Behind the battery and electrics of a driverless stacker, a wall must close the frame toward the moving lift carriage and keep the frame from swaying sideways under about 2 kN at its top. Heights are from the floor, widths from the centre plane. The wall stands on the upper edge of a bulkhead at 570 mm. It lies on the rear faces of two posts that reach from 610 to 750 mm either side and end at 1,646 mm. A roof sheet meets its front at 1,400 mm. A mast pad, 500 mm wide, occupies the top middle from 1,576 to 1,646 mm. Bundled sensor leads pass through at 150 mm left of centre, 900 mm high, in a grommet for a 90 mm way. Sixty a year are required.

As a shear panel the wall hardly works: 2,000 N / (1,360 x 4 mm) is 0.4 MPa. Sheet of 4 mm is chosen because it welds to the posts without burning through and stays flat over more than a square metre. At 44 kg it is still a heavy sheet, and plain S235 is enough.

Each side edge ends at 680 mm, the middle of the post. That gives a 70 mm lap and leaves post face outside it for a fillet weld. The top stops 15 mm below the posts' ends, and a notch keeps 15 mm round the mast pad, so the pad can be welded all round first.

The outline and the 90 mm cable hole are cut by laser in one go. No folds are needed, since posts and bulkhead hold three sides and the roof stiffens the sheet between them.

The model, in build123d:

```python
"""Back wall."""

from build123d import *

SHEET = 4
HALF = 750  # half the width
DECK_TOP = 570
POST_W = 140
FRAME_TOP = 1650
POST_X = HALF - POST_W / 2
POST_TOP = FRAME_TOP - SHEET
PAD_HALF, PAD_H = 250, 70
MAST_CABLE = (-150, 900)  # x and z of the hole for the sensor leads
SHEET_WAY = 90
CUT = Mode.SUBTRACT


def outline(*corners):
    """A polygon; a third number rounds that corner."""
    with BuildSketch() as sketch:
        Polygon(*[c[:2] for c in corners], align=None)
        for c in corners:
            if len(c) > 2:
                fillet(sketch.vertices().sort_by_distance((c[0], c[1], 0))[0], c[2])
    return sketch.sketch


def holes(points, d):
    """Round holes in the sketch that is being drawn."""
    with Locations(*points):
        Circle(d / 2, mode=CUT)


ACROSS = Plane.XZ  # plates that stand across the vehicle are drawn in x and z, and extruded toward +y
AFT = (0, 1, 0)

edge = [(POST_X, DECK_TOP), (POST_X, POST_TOP - 15, 10), (PAD_HALF + 15, POST_TOP - 15), (PAD_HALF + 15, POST_TOP - PAD_H - 15, 10)]
with BuildPart() as wall:
    with BuildSketch(ACROSS):
        add(outline(*edge, *[(-c[0], *c[1:]) for c in edge[::-1]]))
        holes([MAST_CABLE], SHEET_WAY)
    extrude(amount=SHEET, dir=AFT)

result = wall.part
```
